- Encloses a servo motor's holding brake and carries its encoder; IP67 outside; 20,000 a year.
- Datum: front joint face, z = 0, shaft axis, Y up. Rear face at z = 39.5.
- Shield spigot: 55.97 x 4.5, with O-ring.
- Brake: fixed plate 55 across, z = 5.3 to 7.8; magnet body 54 across, z = 14.5 to 34.5. Three M3x10 countersunk screws enter its back at radius 10.3, at 70, 200 and 300 degrees. Torque 2.1 N m.
- Brake socket: 18 x 16.5, seat at y = 33.8, centre x = 8.8, z = 25.8, its x toward -x and 10 degrees forward; lead grommet 7 across; M2 screws at (-6.6, 5.9) and (6.6, -5.9), 2.9 deep.
- Shaft 9.95, with a seal 14 x 3.
- Behind: encoder pilot 29.9 x 0.8, M3 at (0, ±23.5); cover M3 at (±28, ±16.5).
- M3 through-screws at (±16.5, ±28).

A floor, a raised pad and a deep room make this a die casting, with a slide to form the pad. The outside has 0.6 degrees of draft, which costs only 0.4 a side over the length.

Only the working seats are turned, among them 56 for the spigot, 8.5 deep, which also clears the fixed plate, and 54.1 over 12.5 mm for the magnet body. The wall between these two stays as cast.

The floor is 5 thick. It takes the seal from inside and a 1 mm recess for the encoder's pilot from outside. The brake screws are countersunk in that recess, so the encoder covers them. At 2.1 N m each carries 2.1/0.0103/3 = 68 N. Their uneven angles let the brake fit only with its leads under the socket.

The lead hole is 6.8, which grips the 7 mm grommet. The M2 threads are 3.6 deep.

CAD program (CadQuery, mm):

```python
"""Brake housing."""

from math import cos, radians, sin, tan
import cadquery as cq

FRAME = 62
HALF = FRAME / 2
ARM_W, ARM_R, RECESS_R, RECESS_LEAN = 38.8, 2, 5.25, 1
FRONT_L = 9
HOUSING_L = 66.5
SHIELD_T = 4.5
BRAKE_HOUSING_L = 39.5
TIE_X, TIE_Y = 16.5, 28
TIES = [(sx * TIE_X, sy * TIE_Y) for sy in (1, -1) for sx in (1, -1)]
COVER_TIES = [(y, x) for x, y in TIES]
M2 = 2
M3 = 3
M3_CLEAR = 3.4
M3_SINK_D = 6.72
M3_DEPTH = 8.5
LEAD_IN = 0.5
SHELL_DRAFT = 0.6
CAST_DRAFT = 1.5
BORE_D = 56
BORE_LEAD_L, BORE_LEAD_R = 1, 0.35
SHIELD_AT = FRONT_L + HOUSING_L
BRAKE_HOUSING_AT = SHIELD_AT + SHIELD_T
PAD_L, PAD_W, PAD_R, PAD_Y = 18, 16.5, 1.5, 33.8
FLOOR_T, FLOOR_HOLE_D, BRAKE_SEAT_L, BRAKE_HOUSING_SEAT_L = 5, 12, 13, 8.5
SHAFT_SEAL_OD = 14
SHAFT_SEAL_W = 3
ENCODER_PILOT_D, ENCODER_PILOT_L = 30, 1
BRAKE_LEAD_HOLE_D, BRAKE_LEAD_HOLE_DEPTH, PAD_THREAD_DEPTH = 6.8, 11, 3.6
SOCKET_TURN = -10
BRAKE_SOCKET_X, BRAKE_SOCKET_AT = 8.8, 105.8
BRAKE_SCREW_X, BRAKE_SCREW_Y = 6.6, 5.9
BRAKE_SCREWS = [(-BRAKE_SCREW_X, BRAKE_SCREW_Y), (BRAKE_SCREW_X, -BRAKE_SCREW_Y)]
BRAKE_SEAT_D = 54.1
BRAKE_ANGLE = 70
BRAKE_MOUNT_R, BRAKE_MOUNT_ANGLES = 10.3, (0, 130, 230)  # uneven, so that the brake fits only with its leads under the socket
BRAKE_MOUNTS = [(BRAKE_MOUNT_R * cos(radians(a + BRAKE_ANGLE)), BRAKE_MOUNT_R * sin(radians(a + BRAKE_ANGLE))) for a in BRAKE_MOUNT_ANGLES]
EAR_R = 23.5
ENCODER_EARS = [(0, EAR_R), (0, -EAR_R)]
SHAFT_LEAD_IN = 0.3


def polar(radius, angle):
    return radius * cos(radians(angle)), radius * sin(radians(angle))


def slope(length, angle):
    return length * tan(radians(angle))


def socket_plane(x, height, station, turn=0):
    """The seat of a socket on the top side."""
    along, back = polar(1, turn)
    return cq.Plane(origin=(x, height, station), xDir=(-along, 0, back), normal=(0, 1, 0))


def body_outline():
    """The square with four recessed corners, which leave room for the mounting bolts."""
    arm = ARM_W / 2
    root = arm + slope(HALF - arm, RECESS_LEAN)
    points = [
        (HALF, arm), (root, root), (arm, HALF),
        (-arm, HALF), (-root, root), (-HALF, arm),
        (-HALF, -arm), (-root, -root), (-arm, -HALF),
        (arm, -HALF), (root, -root), (HALF, -arm),
    ]
    outline = cq.Wire.makePolygon([cq.Vector(x, y, 0) for x, y in points], close=True)
    return (
        cq.Sketch()
        .face(outline)
        .vertices("not (<X or >X or <Y or >Y)")
        .fillet(RECESS_R)
        .reset()
        .vertices("<X or >X or <Y or >Y")
        .fillet(ARM_R)
        .reset()
    )


PAD_SEAT = socket_plane(BRAKE_SOCKET_X, PAD_Y, BRAKE_SOCKET_AT - BRAKE_HOUSING_AT, SOCKET_TURN)


def brake_room_points():
    """Spigot seat, cast wall, the pilot for the magnet body and the seat of the shaft seal, from the open end."""
    bore, floor, pilot = BORE_D / 2, BRAKE_HOUSING_L - FLOOR_T, BRAKE_SEAT_D / 2
    wall, step, seal = bore - 0.5, floor - BRAKE_SEAT_L, SHAFT_SEAL_OD / 2
    return [(bore + BORE_LEAD_R, 0), (bore, BORE_LEAD_L), (bore, BRAKE_HOUSING_SEAT_L), (wall, BRAKE_HOUSING_SEAT_L),
            (wall - slope(step - BRAKE_HOUSING_SEAT_L, CAST_DRAFT), step), (pilot, step + LEAD_IN), (pilot, floor),
            (seal + SHAFT_LEAD_IN, floor), (seal, floor + SHAFT_LEAD_IN), (seal, floor + SHAFT_SEAL_W), (FLOOR_HOLE_D / 2, floor + SHAFT_SEAL_W)]


def brake_housing_body():
    body = cq.Workplane("XY").placeSketch(body_outline()).extrude(BRAKE_HOUSING_L, taper=SHELL_DRAFT)
    # the pad widens from its seat down into the body
    pad = (
        cq.Workplane(cq.Plane(origin=PAD_SEAT.origin, xDir=PAD_SEAT.xDir, normal=(0, -1, 0)))
        .placeSketch(cq.Sketch().rect(PAD_L, PAD_W).vertices().fillet(PAD_R).reset())
        .extrude(PAD_Y - (HALF - ARM_R - 1), taper=-CAST_DRAFT)
    )
    return body.union(pad)


rear, recess = BRAKE_HOUSING_L, BRAKE_HOUSING_L - ENCODER_PILOT_L
room = (
    cq.Workplane("XZ")
    .polyline([(0, 0), *brake_room_points(), (FLOOR_HOLE_D / 2, recess), (ENCODER_PILOT_D / 2, recess), (ENCODER_PILOT_D / 2, rear), (0, rear)])
    .close()
    .revolve(360, (0, 0, 0), (0, 1, 0))
)
rear_plane = cq.Workplane("XY", origin=(0, 0, rear))
recess_plane = cq.Workplane("XY", origin=(0, 0, recess))
pad_plane = cq.Workplane(PAD_SEAT)

housing = brake_housing_body().cut(room)
housing = housing.copyWorkplane(rear_plane).pushPoints(TIES).hole(M3_CLEAR)
# threads for cover and encoder, countersinks for the brake
housing = housing.copyWorkplane(rear_plane).pushPoints(COVER_TIES + ENCODER_EARS).hole(M3, M3_DEPTH)
housing = housing.copyWorkplane(recess_plane).pushPoints(BRAKE_MOUNTS).cskHole(M3_CLEAR, M3_SINK_D, 90, FLOOR_T)
housing = housing.copyWorkplane(pad_plane).pushPoints([(0, 0)]).hole(BRAKE_LEAD_HOLE_D, BRAKE_LEAD_HOLE_DEPTH)
housing = housing.copyWorkplane(pad_plane).pushPoints(BRAKE_SCREWS).hole(M2, PAD_THREAD_DEPTH)

result = housing
```
